Background: a shoulder lever has two parallel tubes. A plate on the inner side of each carries a pivot axle and the yoke that holds the padded arms. This plate must also keep the axle from turning. 300 a year.

Datum: the lever's shaft centre; forward along the tube, up square to it.

- Tube: 50 mm square, centred on the datum line, ending 410 mm forward. The plate is welded to its flat inner side.
- Axle: 19.94 mm across, at 376.6 forward and 58 up. Its end has a flat, 8 mm from the centre, facing forward and 6.5 mm long.
- Yoke: 50 mm square tube crossing the plate, from 419 to 469 forward and from 88 to 139 up, with 5 mm corners. It is welded on.
- A 40 × 12 mm crossbar butts against the plate near 301 forward, 6 up.
- Loads: 1.7 kN at the axle; 700 N upwards through the yoke, acting 708 forward.

One flat plate can do all three jobs, so I cut it by laser from 6 mm mild steel.

The axle's hole is 20.2 mm across with a flat 8.15 mm from its centre. The D shape leaves 0.13 to 0.15 mm all round and stops the axle from turning, without a separate key.

The yoke lies in an open notch. A ledge carries it from below, and the rear edge rises 51 mm, up to the yoke's top wall. The pads try to tip the yoke's top backwards, and a shorter edge would put that moment into the middle of a thin wall.

Just ahead of the tube's end the plate works alone. It is 94 mm high there, and 700 N × 289 mm = 202 Nm gives 23 MPa. The weld at the yoke's corner sees more, and should be fatigue tested.

Behind the axle the outline tapers down to the tube, which leaves a long edge for the weld.

CAD program (CadQuery, mm):

```python
"""Lever key ear."""

from math import cos, radians, sin, sqrt, tan
import cadquery as cq

TUBE = 50
CORNER = 5
PLATE = 6
HALF = TUBE / 2
PIVOT_Y = -336
AXLE_D = 20
AXLE_FIT = AXLE_D - 0.1
AXLE_FLAT = 8
EAR_PLAY = 0.15
LEVER_Y = 42
LEVER_SLOPE = 16
LEVER_X = 90
LEVER_FRONT = 410
LEVER_W = 58
LEVER_U = (LEVER_Y - PIVOT_Y - LEVER_W * sin(radians(LEVER_SLOPE))) / cos(radians(LEVER_SLOPE))
YOKE_U = 444
YOKE_W = 126
YOKE_ROLL = 11


def axle_hole(at):
    radius = AXLE_FIT / 2 + EAR_PLAY
    flat = AXLE_FLAT + EAR_PLAY
    half_chord = sqrt(radius**2 - flat**2)
    return (
        cq.Workplane("XY", origin=(*at, 0))
        .moveTo(flat, half_chord)
        .threePointArc((-radius, 0), (flat, -half_chord))
        .close()
        .extrude(PLATE)
    )


notch = TUBE / cos(radians(YOKE_ROLL))
ledge = YOKE_W - (LEVER_X - HALF) * tan(radians(YOKE_ROLL)) - notch / 2
rear, front = YOKE_U - HALF, YOKE_U + HALF - CORNER

result = (
    cq.Workplane("XY")
    .polyline([
        (240, -18),
        (LEVER_FRONT, -18),
        (front, ledge - 35),
        (front, ledge),
        (rear, ledge),
        (rear, ledge + notch),
        (rear - 30, ledge + 42),
        (240, 18),
    ])
    .close()
    .extrude(PLATE)
    .cut(axle_hole((LEVER_U, LEVER_W)))
)
```
